A mill's drilling lever swings through more than a full turn, so the operator pulls it outward, turns it to a handier position and lets it spring back; this hub is the fixed half of that coupling, on the 16 mm end of the pinion shaft. The datum is its outer face, on which the lever's hub rests: from there a 6 mm pin at 16 mm radius reaches 6 mm in, has to find a seat every 60 degrees, and leaves when the lever is pulled 6.5 mm. Drilling puts 12 N m through it; a fixed cover lies 12.5 mm behind the datum, screw heads on that cover limit the hub to 48 mm across, and 2,500 are made a year for a dusty workshop.

Six seats at 60 degrees and a firm hold on the shaft are the whole task. A disc turned from free-cutting steel does it, with its cross hole drilled in a jig.

The six holes lie on a 32 mm circle and are 6.2 mm wide, so the 6 mm pin drops in without searching. They go right through, so dust pushed in by the pin doesn't pack under its end. The pin's force is 12 N m / 16 mm = 750 N, or 750 / (6 x 6) = 21 MPa on the side of the hole.

A 5 mm pin across hub and shaft passes the torque. Its hole runs midway between two seats on either side, where 2.4 mm of steel remains to each. The shear in the pin is 750 N / 19.6 mm² = 38 MPa.

The disc is 12 mm thick, which leaves 0.5 mm to the cover and 3.5 mm of steel on each side of the cross pin. At 44 mm across it clears the screw heads.

The part in OpenSCAD (millimetres):

```openscad
// Index hub.

$fn = 96;

INDEX_T = 12;
INDEX_PIN = 6;
INDEX_D = 44;
INDEX_BORE = 16;
INDEX_CIRCLE = 32;
INDEX_COUNT = 6;
CROSS_BORE = 5;
edge = 0.5;
eps = 0.01;

// A sleeve centred on the origin, with both outer ends chamfered.
module sleeve(d, length, hole, edge) {
    r = d / 2;
    z = length / 2;
    rotate_extrude()
        polygon([
            [hole / 2, -z],
            [r - edge, -z],
            [r, -z + edge],
            [r, z - edge],
            [r - edge, z],
            [hole / 2, z]
        ]);
}

difference() {
    sleeve(INDEX_D, INDEX_T, INDEX_BORE, edge);

    // Cross bore along y
    rotate([90, 0, 0])
        cylinder(d = CROSS_BORE, h = INDEX_D + 2 * eps, center = true);

    // Index pin holes
    for (k = [0 : INDEX_COUNT - 1])
        rotate([0, 0, 180 + 360 * k / INDEX_COUNT])
            translate([INDEX_CIRCLE / 2, 0, 0])
                cylinder(d = INDEX_PIN + 0.2, h = INDEX_T + 2 * eps, center = true);
}
```
